- Insulates the coils from one end of a stator core and, at the rear end, carries their terminals and a circuit board. One design must serve both ends: 40,000 a year.
- Datum: the core's end face and axis.
- Core: 30 mm bore, twelve teeth 4.2 mm wide, slots from 15.8 to 21.8 mm radius. Four 1.7 mm holes at 23 mm radius, in line with every third tooth.
- Slot liners, 0.2 mm thick, stick out 1.4 mm.
- Slot wedges, of the same thickness and length as the liners, slide in endways after winding. Their feet lie behind the tooth tips, 16 to 16.2 mm out, and need a free way past the insulator and the wire.
- A needle winds 68 turns of 0.315 mm wire round each tooth; coil heads stand 5 mm high.
- Terminals: 24 square pins of 0.8 mm, two for each tooth, 3 mm either side of its centre line and 22.8 mm out. They must hold while wire is wrapped on them.
- Board: underside at 7.5 mm.
- Housing: 48.6 mm bore, 8.5 mm deep.
- The winding may reach 155 C.

The 155 C winding rules out common nylons, so this is glass-filled PPS, injection moulded as one ring.

A saddle on each tooth, 2.6 mm high with 1 mm rounded edges, carries the wire without nicking it. A lip 5 mm high keeps the coil out of the bore. Underneath, rebates 1.5 mm deep take the liners' ends, so that film and plastic overlap.

The outer wall, 48.4 mm across, is 5.6 mm high and holds the pins in round 0.98 mm holes. Only the corners of the square wire cut in, which grips without splitting the wall. Twelve posts rise to 7.5 mm for the board.

Four pegs of 1.78 mm press into the core and hold the ring during winding. The gap to the housing is only 0.1 mm, so the gate sits on a flat, 0.5 mm clear of the bore, where its stub does no harm.

The part in CadQuery (millimetres):

```python
"""Tooth insulator."""

import math
import cadquery as cq

LEAD = 0.5
SEAM = 0.3
DRAFT, INSERT_DRAFT = 1, 0.6
TEETH = 12
STATOR_D, STATOR_BORE, TOOTH_W, TIP_AT, YOKE_AT, SLOT_GAP, SLOT_CORNER = 50, 30, 4.2, 15.8, 21.8, 2, 0.4
PEGS, PEG_L, PEG_AT, PEG_HOLE, PEG_FIT = 4, 2, 23, 1.7, 0.08
LINER_T = 0.2
LINER_OUT = 1.4
COIL_AT = 16.3
COIL_END = YOKE_AT - LINER_T
SADDLE_H, SADDLE_R, LIP_T, LIP_W, LIP_H = 2.6, 1, 0.9, 5.8, 5
WALL_D, WALL_H, POST_W, POST_H = 48.4, 5.6, 3, 7.5
WALL_FLAT, PEG_ANGLE = 23.8, 360 / TEETH  # a flat on the wall, one tooth from a peg, keeps the gate's stub clear of the housing
PIN_HOLE = 0.98
PIN_IN = 3.8
PIN_X = 3
PIN_Y = 22.8
SLOPE = math.tan(math.radians(DRAFT))
INSERT_SLOPE = math.tan(math.radians(INSERT_DRAFT))
HALF_SLOT = math.radians(180 / TEETH)


def in_slot(x, y):
    """A point beside the upright tooth, seen from the upright slot that lies on its +x side."""
    return x * math.cos(HALF_SLOT) - y * math.sin(HALF_SLOT), x * math.sin(HALF_SLOT) + y * math.cos(HALF_SLOT)


def at_opening(gap, y):
    """Where a line across the upright tooth, at the height y, meets the near side of a gap down the middle of the slot."""
    return in_slot(y * math.tan(HALF_SLOT) - gap / 2 / math.cos(HALF_SLOT), y)


def slot_corners():
    """One upright slot, from its opening round to its opening."""
    half = [
        (-SLOT_GAP / 2, STATOR_BORE / 2 - 1),
        at_opening(SLOT_GAP, TIP_AT),
        in_slot(TOOTH_W / 2, TIP_AT),
        in_slot(TOOTH_W / 2, YOKE_AT),
    ]
    return [*half, (0, YOKE_AT / math.cos(HALF_SLOT)), *[(-x, y) for x, y in half[::-1]]]


def liner_rebate():
    """Room for the end of one liner, which overlaps the insulator for creepage."""
    return (
        cq.Workplane()
        .polyline(slot_corners())
        .close()
        .extrude(LINER_OUT + 0.1)
        .edges("|Z")
        .filter(lambda e: abs(abs(e.Center().x) - SLOT_GAP / 2) > 0.01)  # the opening stays sharp
        .fillet(SLOT_CORNER)
    )


def tooth_saddle():
    """What sits on the end of one tooth: a saddle for the wire, a lip, and a rib that keeps the wire off the wedges' feet."""
    lip = TIP_AT + LINER_T - LIP_T / 2
    saddle = (
        cq.Workplane()
        .box(TOOTH_W + 2 * LINER_T, PEG_AT - lip, SADDLE_H, centered=(True, False, False))
        .translate((0, lip, 0))
        .edges("|Y and >Z")
        .fillet(SADDLE_R)
    )
    for width, y, height in ((LIP_W, lip, LIP_H), (TOOTH_W - 2 * LINER_T, COIL_AT - LIP_T / 2, LIP_H - LEAD)):
        saddle = saddle.union(cq.Workplane(origin=(0, y, 0)).rect(width, LIP_T).extrude(height, taper=DRAFT / 2))
    return saddle


def wall_corners(flat_at):
    """The inside of the wall: a flat behind each tooth, a corner behind each slot."""
    r = flat_at / math.cos(HALF_SLOT)
    return [(r * math.cos((2 * k + 1) * HALF_SLOT), r * math.sin((2 * k + 1) * HALF_SLOT)) for k in range(TEETH)]


def make_tooth_insulator():
    """One ring for each end of the stack, pressed on by its pegs; its wall carries the pins and, on twelve posts, the board."""
    inside = (
        cq.Workplane()
        .polyline(wall_corners(COIL_END))
        .close()
        .workplane(offset=POST_H)
        .polyline(wall_corners(COIL_END + POST_H * SLOPE))
        .close()
        .loft()
    )
    between_posts = (
        cq.Workplane(origin=(0, 0, WALL_H))
        .circle(STATOR_D)
        .polarArray(PEG_AT, 0, 360, TEETH)
        .rect(2 * POST_W, POST_W)
        .extrude(POST_H - WALL_H)
    )
    insulator = (
        cq.Workplane(obj=cq.Solid.makeCone(WALL_D / 2, WALL_D / 2 - POST_H * SLOPE, POST_H))
        .cut(inside)
        .cut(between_posts)
    )

    saddle = tooth_saddle().val()
    for k in range(TEETH):
        insulator = insulator.union(cq.Workplane(obj=saddle.moved(tooth(k))))
    rebate = liner_rebate().val()
    for k in range(TEETH):
        insulator = insulator.cut(cq.Workplane(obj=rebate.moved(tooth(k + 0.5))))

    flat = (
        cq.Workplane(origin=(0, (WALL_FLAT + WALL_D) / 2, 0))
        .rect(WALL_D, WALL_D - WALL_FLAT)
        .workplane(offset=POST_H)
        .rect(WALL_D + 2 * POST_H * INSERT_SLOPE, WALL_D - WALL_FLAT + 2 * POST_H * INSERT_SLOPE)
        .loft()
    )
    pegs = (
        cq.Workplane()
        .polarArray(PEG_AT, PEG_ANGLE, 360, PEGS)
        .circle((PEG_HOLE + PEG_FIT) / 2)
        .extrude(-PEG_L)
    )
    pins = (
        cq.Workplane(origin=(0, 0, WALL_H))
        .pushPoints(pin_places())
        .circle(PIN_HOLE / 2)
        .extrude(-PIN_IN)
    )
    return insulator.cut(flat).union(pegs).faces("<Z").edges().chamfer(SEAM).cut(pins)


def tooth(k):
    """The place of tooth k; tooth 0 is at the top."""
    return cq.Location((0, 0, 0), (0, 0, 1), 360 / TEETH * k)


def pin_places():
    return [(tooth(k) * cq.Location((x, PIN_Y, 0))).toTuple()[0][:2] for k in range(TEETH) for x in (PIN_X, -PIN_X)]


result = make_tooth_insulator()
```
